- Closes a robot vacuum's dust bin, and is what the user holds to lift the bin out. The dust should be visible. 50,000 a year.
- Datum: robot's centre, heights from the floor, y to the rear.
- Bin: outline wrapped round 5 mm radii at (±63, −16), (±63, 46), (±40, 75.5); wall 1.6, rim at 73.
- Seal: needs a flat face at 74, 3.2 wide inside the outline.
- Hinge: 2 mm pins at y −25.5, height 75, in bin lugs from x ±45 to ±51. The lid swings 278°, round against the bin's front.
- Catch: a barb 6 wide on the bin's rear wall, flat underside at 63, tip at y 81.4.
- Room: up to 77.5 above; behind the bin, to y 88 within x ±9.
- Load: a full bin of about 0.3 kg, lifted with a jerk of 3 g.

A separate handle would need height that isn't there, so I sink the grip. Two finger hollows, each 46 × 16 and 11.4 deep, leave a bar 5.8 wide between them. Everything is one clear ABS moulding with a 2 mm plate; the hollows cost a little dust volume.

Lifting pulls on the catch. The jerk gives about 9 N at the grip, 58 from the hinge, so the catch, 107 from it, takes 5 N. It is a tongue 14 wide and 1.4 thick with a window that hooks under the barb, and a lip below for a fingertip. Freeing it takes about 0.6 mm over 11 mm: 1.5 × 1.4 × 0.6 / 11² = 1% strain. Its root is sharp, so repeated opening needs a test.

A rib 2 deep stiffens the plate and marks the seal's inner edge. The hinge lugs sit just inside the bin's, with 2.2 bores that turn freely on the pins.

CAD program (build123d, mm):

```python
"""Bin lid."""

from math import acos, atan2, cos, degrees, dist, radians, sin
from build123d import *

def polar(r, angle, centre=(0, 0)):
    return centre[0] + r * cos(radians(angle)), centre[1] + r * sin(radians(angle))


def bearing(a, b):
    return degrees(atan2(b[1] - a[1], b[0] - a[0]))


WALL, THIN, DRAFT = 2, 1.6, 0.6
PLAY = 0.2
LUG_W = 6
LUG_R = 2.3
PIN_D = 2
BIN_X = 68
BIN_FRONT = -21
BIN_REAR = 80.5
BIN_FLAT_X = 42
BIN_CORNER_Y = 48
BIN_TOP = 74
LID_GASKET_W = 3.2
BIN_HINGE_Y = -25.5
BIN_HINGE_Z = 75
BIN_HINGE_X = 45
CATCH_Z = 63
CATCH_LIP = 4
ADD = Mode.ADD
CUT = Mode.SUBTRACT
SIDES = (1, -1)
ORIGIN = [(0, 0)]


def rect(x0, x1, y0, y1, r=0):
    with BuildSketch() as s:
        with Locations(((x0 + x1) / 2, (y0 + y1) / 2)):
            Rectangle(abs(x1 - x0), abs(y1 - y0))
        if r:
            fillet(s.vertices(), r)
    return s.sketch


def pads(w, h, places=ORIGIN, r=0):
    with BuildSketch() as s:
        with Locations(*places):
            RectangleRounded(w, h, r) if r else Rectangle(w, h)
    return s.sketch


def discs(d, places=ORIGIN):
    with BuildSketch() as s:
        with Locations(*places):
            Circle(d / 2)
    return s.sketch


def outline(points, r=0):
    with BuildSketch() as s:
        Polygon(*points, align=None)
        if r:
            fillet(s.vertices(), r)
    return s.sketch


def grown(sketch, by):
    with BuildSketch() as s:
        add(sketch)
        offset(amount=by)
    return s.sketch


def eased(sketch, r):
    """The sketch with no outer corner sharper than r."""
    return grown(grown(sketch, -r), r)


def wrap(*circles):
    """The outline that a band takes round circles (x, y, r), listed anticlockwise."""
    nexts = circles[1:] + circles[:1]
    normals = [bearing(a, b) - degrees(acos((a[2] - b[2]) / dist(a[:2], b[:2]))) for a, b in zip(circles, nexts)]
    with BuildSketch() as s:
        with BuildLine():
            for k, (a, b) in enumerate(zip(circles, nexts)):
                CenterArc(a[:2], a[2], normals[k - 1], (normals[k] - normals[k - 1]) % 360)
                Line(polar(a[2], normals[k], a), polar(b[2], normals[k], b))
        make_face()
    return s.sketch


def prism(sketch, z0, z1, mode=ADD, lean=DRAFT, plane=Plane.XY):
    """Extrudes a sketch from z0 to z1. It has its drawn size at z0 and narrows by lean toward z1."""
    way = plane.z_dir * (1 if z1 > z0 else -1)
    start = plane.offset(z0)
    solids = extrude(start * sketch, abs(z1 - z0), dir=way, mode=Mode.PRIVATE).solids()
    if lean:
        flanks = [[f for f in s.faces() if abs(f.normal_at().dot(way)) < 0.5] for s in solids]
        solids = [s.draft(f, Plane(start.origin, z_dir=way), lean) for s, f in zip(solids, flanks)]
    add(solids, mode=mode)


def slab(sketch, z0, z1, mode=ADD, plane=Plane.XY):
    """An extrusion without draft."""
    prism(sketch, z0, z1, mode, 0, plane)


def cup(sketch, z0, z1, r, mode=ADD, lean=DRAFT):
    """A prism whose edge at z1 is rounded: the outside of a shell, or its room."""
    with BuildPart() as p:
        prism(sketch, z0, z1, lean=lean)
        fillet(p.edges().group_by(Axis.Z)[-1 if z1 > z0 else 0], r)
    add(p.part, mode=mode)


def level_edges(builder, z):
    return builder.edges().filter_by(lambda e: all(abs((e @ t).Z - z) < 0.01 for t in (0, 0.5, 1)))


def roots(builder, z, places=None, d=0):
    """The inside corners at a height; with places, only those round bosses of about that diameter."""
    return [e for e in level_edges(builder, z) if (not places or min(dist(tuple(e @ 0.5)[:2], at) for at in places) < d / 2 + 0.5) and e.is_interior]


def bore(d, z0, z1, places=ORIGIN, plane=Plane.XY):
    slab(discs(d, places), z0, z1, CUT, plane)


ALONG_X = Plane.YZ  # sketches in (y, z), extruded along x
ALONG_Y = Plane.XZ  # sketches in (x, z), extruded along -y


def bin_plan(by=0, front=BIN_FRONT):
    r = 5
    half = [(BIN_X - r, front + r), (BIN_X - r, BIN_CORNER_Y - 2), (BIN_FLAT_X - 2, BIN_REAR - r)]
    return wrap(*[(x, y, r + by) for x, y in half], *[(-x, y, r + by) for x, y in reversed(half)])


def catch_window(reach, mode=ADD):
    slab(rect(-3.4, 3.4, CATCH_Z - 0.05, CATCH_Z + 4), -BIN_REAR + 0.3, -reach, mode, ALONG_Y)


top, grips, pivot = BIN_TOP + WALL, [(0, 22), (0, 44)], (BIN_HINGE_Y, BIN_HINGE_Z)
with BuildPart() as p:
    slab(bin_plan(), BIN_TOP, top)
    slab(bin_plan(-LID_GASKET_W - 0.5) - eased(bin_plan(-LID_GASKET_W - 1.7), 1), BIN_TOP, BIN_TOP - 2)
    fillet(roots(p, BIN_TOP), WALL / 4)
    cup(pads(49.2, 19.2, grips, 5.6), BIN_TOP, BIN_TOP - 11, 1.5 * THIN, lean=3)  # finger hollows, with the handle between them
    fillet(roots(p, BIN_TOP, grips, 49.2), THIN / 2)
    cup(pads(46.2, 16.2, grips, 4.1), top, BIN_TOP - 9.4, THIN / 2, CUT, 3)
    slab(rect(-7, 7, BIN_REAR - 1, BIN_REAR + 1.6), BIN_TOP, top)
    prism(rect(-7, 7, BIN_REAR + 0.2, BIN_REAR + 1.6), BIN_TOP, CATCH_Z - 2.5)
    slab(outline([(BIN_REAR + 0.4, CATCH_Z - 2.5), (BIN_REAR + 0.8 + CATCH_LIP, CATCH_Z - 4), (BIN_REAR + 1.4 + CATCH_LIP, CATCH_Z - 2.8), (BIN_REAR + 1.2, CATCH_Z - 0.9)]), -6.8, 6.8, plane=ALONG_X)  # a lip for the finger
    catch_window(BIN_REAR + 2, CUT)
    for s in SIDES:
        x0, x1 = s * (BIN_HINGE_X - 0.3), s * (BIN_HINGE_X - 0.3 - LUG_W)
        slab(discs(2 * LUG_R, [pivot]) + rect(BIN_HINGE_Y, BIN_FRONT + 1, BIN_TOP, top), x0, x1, plane=ALONG_X)
        bore(PIN_D + PLAY, x0, x1, [(BIN_HINGE_Y, BIN_HINGE_Z)], ALONG_X)

result = p.part
```
